This door covers the breaker handles of an indoor panelboard and must look like part of the front around it.

Datum: the middle of the opening, on the front face.

- Opening: 328 x 754 with 5 mm corner radii, in 2 mm plate. A frame behind it stops the door level with the plate's back.
- Two hinge straps, 41.3 wide, are welded to the door's back at the right edge, at y = 275 and -279. The door turns about x = 176, 7.1 behind the face.
- Latch: a face plate 40 x 106, centred at (-118, -12), lies on the outside. Through the door pass a finger window 25 x 20 at (-114.5, -20.8), a lock boss of 19.4 diameter at (-118, 9.5) and screw bosses of 8 diameter at (-118, 33) and (-118, -57).
- A card holder is welded inside, and so is a doubler round the latch, 35.5 x 130 and 1.5 thick, centred at (-107.5, -12).

Volume: 4,000 a year.

A flush door that stops on the frame has to be as thick as the plate around it, 2 mm. That makes a flat sheet of mild steel, 325 x 751 mm, weighing 0.325 x 0.751 x 15.7 = 3.8 kg. It needs no bends, welds easily to straps, doubler and holder, and is painted afterwards.

It is cut on a laser, which makes the outline and the latch's openings in one setting, so the latch stays true to the edge.

The gap is 1.5 mm along all four sides. The corners repeat the opening's 5 mm radius, which widens the gap there to 1.5 x 1.414 = 2.1 mm. The latch has four openings rather than one large cut-out, which keeps metal between them. Each is 0.5 mm larger all round than what passes through: 26 x 21 mm for the finger window, 20.4 mm for the lock and 9 mm for the screw bosses. The face plate hides them all.

The part in CadQuery (millimetres):

```python
"""Door. Origin: middle of its outer face."""

import cadquery as cq

TRIM_T = 2
OPENING_W = 328
OPENING_H = 754
DOOR_GAP = 1.5
DOOR_W, DOOR_H, DOOR_R = OPENING_W - 2 * DOOR_GAP, OPENING_H - 2 * DOOR_GAP, 5
LATCH_X, LATCH_Y = -118, -12
LATCH_WALL = 1.5
RECESS_YS = (-34.5, -23)
EAR_Y = 45
LOCK_Y = 21.5
LOCK_BOSS_D = 19.4
SCREW_BOSS_D = 8
BOLT_PLAY = 0.2
CUP_L = 25
PULL = (25, 20)
PULL_X = 3.5
PULL_Y = RECESS_YS[1] + LATCH_WALL + BOLT_PLAY + CUP_L / 2
LATCH_GAP = 0.5  # round the latch in door and doubler

EARS = [(0, EAR_Y), (0, -EAR_Y)]

pull_window = (
    cq.Workplane("XY", origin=(LATCH_X + PULL_X, LATCH_Y + PULL_Y, 0))
    .box(PULL[0] + 2 * LATCH_GAP, PULL[1] + 2 * LATCH_GAP, 4 * TRIM_T)
    .edges("|Z")
    .fillet(2)
)

door = (
    cq.Workplane("XY", origin=(0, 0, -TRIM_T))
    .box(DOOR_W, DOOR_H, TRIM_T, centered=(True, True, False))
    .edges("|Z")
    .fillet(DOOR_R)
    .cut(pull_window)
    .faces(">Z")
    .workplane(origin=(LATCH_X, LATCH_Y, 0))
    .pushPoints([(0, LOCK_Y)])
    .hole(LOCK_BOSS_D + 2 * LATCH_GAP)
    .pushPoints(EARS)
    .hole(SCREW_BOSS_D + 2 * LATCH_GAP)
)

result = door
```
